Operators change a pallet shuttle's two battery packs by hand, from above. Each pack drops into a tray that must line it up with a plug-in socket.

- Pack: 398 x 112 x 157 mm, 12 kg, with 5 mm chamfers round its base.
- Socket: 64 x 30 mm, 26 mm high, standing on the tray 34 mm left of its middle. Two M4 screws, 52 mm apart along the tray, hold it from below.
- The pack's pins enter the socket when the pack is still 17 mm up. It must be guided by then.
- Leads cross under the pack and leave at its long sides, from 102 mm left of the middle to 2 mm right of it.
- The tray is welded to two floor plates. The gap between them is 200 mm wide, from 154 mm left of the tray's middle to 46 mm right of it.
- Room: 429 mm long, from 207 mm left of the tray's middle to 222 mm right of it, and 120 mm wide.
- 800 a year.

The tray only locates the pack and holds its socket, so 2 mm DC01 sheet is enough. Inside it measures 400 x 114 mm, which leaves 1 mm round the pack.

Guidance comes from upright tabs. They reach 28 mm above the tray's floor, so when the pins arrive at 17 mm the pack is already 11 mm between them, 6 mm of that above its chamfer. The two end tabs are 80 mm wide and carry on upward as a 12 mm flare, leaning out by 20°, which catches a pack lowered a little off along its length. Across the tray, the pack's own chamfers do that.

The long sides have tabs only at their ends, 60 mm each. The open 276 mm between them lets the leads out. Two 4.5 mm holes take the socket's screws, over the gap in the floor where their heads are free.

All this is one laser-cut blank with six bends, flares first and long sides last. It needs no press tool.

The model, in FreeCAD:

```python
"""Battery tray."""

import FreeCAD as App
import Part
from FreeCAD import Vector
from math import cos, radians, sin, tan

BEAM_X, BEAM_T = 280, 8
BEAM_IN = BEAM_X - BEAM_T / 2
PLATE_X = -153
PLATE_T = 15
BAY_X = (PLATE_X - PLATE_T + BEAM_IN) / 2
PACK = (398, 112, 157)
TRAY_T = 2
TRAY_H = 30
TRAY_TAB = 60
TRAY_FLARE = (12, 20)
SOCKET_X = 20
SOCKET_PITCH_L = 52
CLEAR = {3: 3.4, 4: 4.5, 5: 5.5, 6: 6.6, 8: 9, 10: 11, 12: 13.5}  # ISO 273

YZ = App.Rotation(Vector(1, 1, 1), 120)
XZ = App.Rotation(Vector(1, 0, 0), 90)


def outline(points):
    """A closed outline; a third number rounds that corner."""
    corners = []
    for i, p in enumerate(points):
        corner = Vector(p[0], p[1], 0)
        if len(p) == 2:
            corners.append((corner,))
            continue
        before, after = points[i - 1], points[(i + 1) % len(points)]
        u = (Vector(before[0], before[1], 0) - corner).normalize()
        v = (Vector(after[0], after[1], 0) - corner).normalize()
        half = u.getAngle(v) / 2
        reach = p[2] / tan(half)
        middle = (u + v).normalize() * (p[2] / sin(half) - p[2])
        corners.append((corner + u * reach, corner + middle, corner + v * reach))
    edges = []
    for i, corner in enumerate(corners):
        edges.append(Part.LineSegment(corners[i - 1][-1], corner[0]).toShape())
        if len(corner) == 3:
            edges.append(Part.Arc(*corner).toShape())
    return Part.Face(Part.Wire(edges))


def folded(line, thickness, radius):
    """The section of a bent sheet that lies to the left of the line."""
    points = [Vector(x, y, 0) for x, y in line]
    lefts = [Vector(0, 0, 1).cross(b - a).normalize() for a, b in zip(points, points[1:])]
    near, far = [], []
    for point, a, b in zip(points, lefts[:1] + lefts, lefts + lefts[-1:]):
        other, turn = point + (a + b) * (thickness / (1 + a.dot(b))), a.cross(b).z
        radii = [(), ()] if abs(turn) < 1e-6 else [(radius + thickness,), (radius,)][::1 if turn > 0 else -1]
        near.append((point.x, point.y, *radii[0]))
        far.append((other.x, other.y, *radii[1]))
    return outline(near + far[::-1])


def raised(face, low, high, rotation):
    normal = rotation.multVec(Vector(0, 0, 1))
    face.Placement = App.Placement(normal * low, rotation)
    return face.extrude(normal * (high - low))


def both(x, y):
    return [(x, y), (-x, y)]


def shifted(points, by):
    return [(x + by[0], y + by[1]) for x, y in points]


SOCKET_SCREWS = both(SOCKET_PITCH_L / 2, 0)

half_l, half_w = PACK[0] / 2 + 1 + TRAY_T, PACK[1] / 2 + 1 + TRAY_T
flat = half_l - 2 * TRAY_T
sides = [(-half_w, TRAY_H), (-half_w, 0), (half_w, 0), (half_w, TRAY_H)]
width = 2 * half_w - 4 * TRAY_T
part = Part.makeBox(2 * flat, width, TRAY_T, Vector(-flat, -width / 2, 0))
strips = []
for start in (-flat, flat - TRAY_TAB):  # the tabs guide a pack before its contacts meet
    strips.append(raised(folded(sides, TRAY_T, TRAY_T), start, start + TRAY_TAB, YZ))
end = [(half_l, 0), (half_l, TRAY_H), (half_l + TRAY_FLARE[0] * sin(radians(TRAY_FLARE[1])), TRAY_H + TRAY_FLARE[0] * cos(radians(TRAY_FLARE[1])))]
strips.append(raised(folded([(-x, z) for x, z in reversed(end)] + end, TRAY_T, TRAY_T), -40, 40, XZ))
part = part.multiFuse(strips).removeSplitter()
for x, y in shifted(SOCKET_SCREWS, (SOCKET_X - BAY_X, 0)):
    part = part.cut(Part.makeCylinder(CLEAR[4] / 2, TRAY_T + 2, Vector(x, y, -1)))

result = part
Part.show(result)
```
